To close an extended server slide, a finger presses this touch piece, which sits on a sprung steel leaf 9 mm wide and 0.8 thick. The leaf has two 1.9 mm holes, 5 mm apart along its length; as the slide moves, a steel stop passes 1.3 mm above the leaf's face, and behind the leaf 2.7 mm stay free even when it is pressed. Pressing takes about 16 N, and 40 N if the slide is being pushed against its lock; it should be easy to see, and 200,000 are needed a year.

The passing stop leaves 1.3 mm, so the button is a plate only 1 mm thick. It is 10 mm long and as wide as the leaf, the most that the finger can get without overhanging. The top edge is rounded by 0.4 mm and the sides slope by 5°, which also frees it from the mould.

Blue acetal shows up against steel. Two 1.8 mm studs pass through the leaf and are heat-staked to heads 2.8 mm wide and 1.2 high, within the 2.7 mm behind it. Two studs stop the button from turning, and need no extra pieces. The finger presses the plate onto the leaf, so even 40 N doesn't load the staked heads.

CAD program (FreeCAD, mm):

```python
"""Lock button."""

import math

import FreeCAD as App
import Part
from FreeCAD import Vector

LEAF_T = 0.8
LEAF_WIDTH = 9
BUTTON_LENGTH = 10
BUTTON_T = 1
STUD = 1.8
STUD_PITCH = 5

head = 2.8
high = 1.2

corner = 1.5
inset = BUTTON_T * math.tan(math.radians(5))
x = BUTTON_LENGTH / 2
y = LEAF_WIDTH / 2
cx = x - corner
cy = y - corner

# two tapered bars crossing, with a quarter cone in each corner
along = Part.Face(Part.makePolygon([
    Vector(-x, -cy, 0),
    Vector(x, -cy, 0),
    Vector(x - inset, -cy, BUTTON_T),
    Vector(-x + inset, -cy, BUTTON_T),
    Vector(-x, -cy, 0),
])).extrude(Vector(0, 2 * cy, 0))
across = Part.Face(Part.makePolygon([
    Vector(-cx, -y, 0),
    Vector(-cx, y, 0),
    Vector(-cx, y - inset, BUTTON_T),
    Vector(-cx, -y + inset, BUTTON_T),
    Vector(-cx, -y, 0),
])).extrude(Vector(2 * cx, 0, 0))

corners = []
for px, py, angle in [(cx, cy, 0), (-cx, cy, 90), (-cx, -cy, 180), (cx, -cy, 270)]:
    centre = Vector(px, py, 0)
    cone = Part.makeCone(corner, corner - inset, BUTTON_T, centre, Vector(0, 0, 1), 90)
    corners.append(cone.rotated(centre, Vector(0, 0, 1), angle))

button = along.multiFuse([across] + corners).removeSplitter()
rim = [e for e in button.Edges if e.CenterOfMass.z > BUTTON_T - 0.001]
button = button.makeFillet(0.4, rim)

# heat-staked behind the leaf
stakes = []
for px in (-STUD_PITCH / 2, STUD_PITCH / 2):
    stakes.append(Part.makeCylinder(STUD / 2, LEAF_T, Vector(px, 0, -LEAF_T)))
    stake_head = Part.makeCylinder(head / 2, high, Vector(px, 0, -LEAF_T - high))
    rim = [e for e in stake_head.Edges if e.CenterOfMass.z < -LEAF_T - high + 0.001]
    stakes.append(stake_head.makeFillet(0.3, rim))

result = button.multiFuse(stakes).removeSplitter()
Part.show(result)
```
